- Joins a cabinet's corner leg to its levelling foot and to a castor. It also props a small sheet ear, which at two of the corners carries a door's pivot.
- Datum: the leg's centre, at its lower end. x runs inward along the front, y back along the side.
- Leg: 40 mm square tube. A 40 mm rail runs back from it, its underside level with the leg's end. Outer skins lie on the outer faces of both.
- Foot: M16 stem on the leg's centre, into a nut inside the leg.
- Castor: top plate 66 square, four M6 holes on 50 x 50, centred at x 33.5, y 138.5; the wheel trails 25.
- Ear: underside level with the leg's end, from x 147 to 167.5 and y -21.5 to -1.5. A 9 mm clip hangs under it at x 161.5, y -11.5.
- Load: a 350 kg machine, which may rest on two corners, so 1,720 N each. The door weighs 3.5 kg.
- Left and right corners are needed; 600 a year.

One flat plate can do all three jobs, so it is laser-cut from 10 mm S235 and welded under leg and rail. Its body is 120 x 200, flush with the leg's outer faces so that the skins lie flat.

The castor sets the thickness. Its wheel can trail to 38.5 mm inside the rail's edge. 1,720 N x 38.5 on a strip as wide as the castor's plate (66 x 10² / 6 = 1,100 mm³) gives 60 MPa. Ten millimetres also holds full M6 threads, so the castor needs no nuts.

A finger 20 wide runs out to the ear's end. It starts 1 mm behind the pivot's clip and laps 4.5 mm under the ear, which would otherwise hang on thin sheet alone.

The foot's hole is 17.5. Corners are rounded to 4. All features go straight through, so the same plate turned over serves the opposite corner.

The model, in CadQuery:

```python
"""Foot plate, as it lies in the front right corner. The origin is on the leg's centre, halfway through the plate, so the leg's end is at z = 5; x runs outward, against the brief's."""

import cadquery as cq

WIDTH = 800
HALF = WIDTH / 2
SKIN = 1.5  # sheet of the skins
TUBE = 40
TUBE_R = 4
LEG_X, LEG_Y = HALF - SKIN - TUBE / 2, SKIN + TUBE / 2
FOOT_PLATE, FINGER = (120, 200, 10), (15.5, 35.5)  # its finger, so far behind the face, props a door's ear
CASTOR_AT, CASTOR_HOLES = (345, 160), 50
EAR_X = 211
PASS = {3: 3.4, 4: 4.5, 5: 5.5, 6: 6.6, 8: 9, 10: 11, 16: 17.5}

(w, h, t), edge, tip, (near, far) = FOOT_PLATE, TUBE / 2, EAR_X - LEG_X, (y - LEG_Y for y in FINGER)
plate = (
    cq.Workplane("XY")
    .polyline([(edge, -edge), (edge, h - edge), (edge - w, h - edge), (edge - w, far), (tip, far), (tip, near), (edge - w, near), (edge - w, -edge)])
    .close()
    .extrude(t / 2, both=True)
    .edges("|Z")
    .fillet(TUBE_R)
    .faces(">Z")
    .workplane(origin=(0, 0, 0))
    .hole(PASS[16])  # under the leg's weld nut
    .center(CASTOR_AT[0] - LEG_X, CASTOR_AT[1] - LEG_Y)
    .rarray(CASTOR_HOLES, CASTOR_HOLES, 2, 2)
    .hole(6)
)

result = plate
```
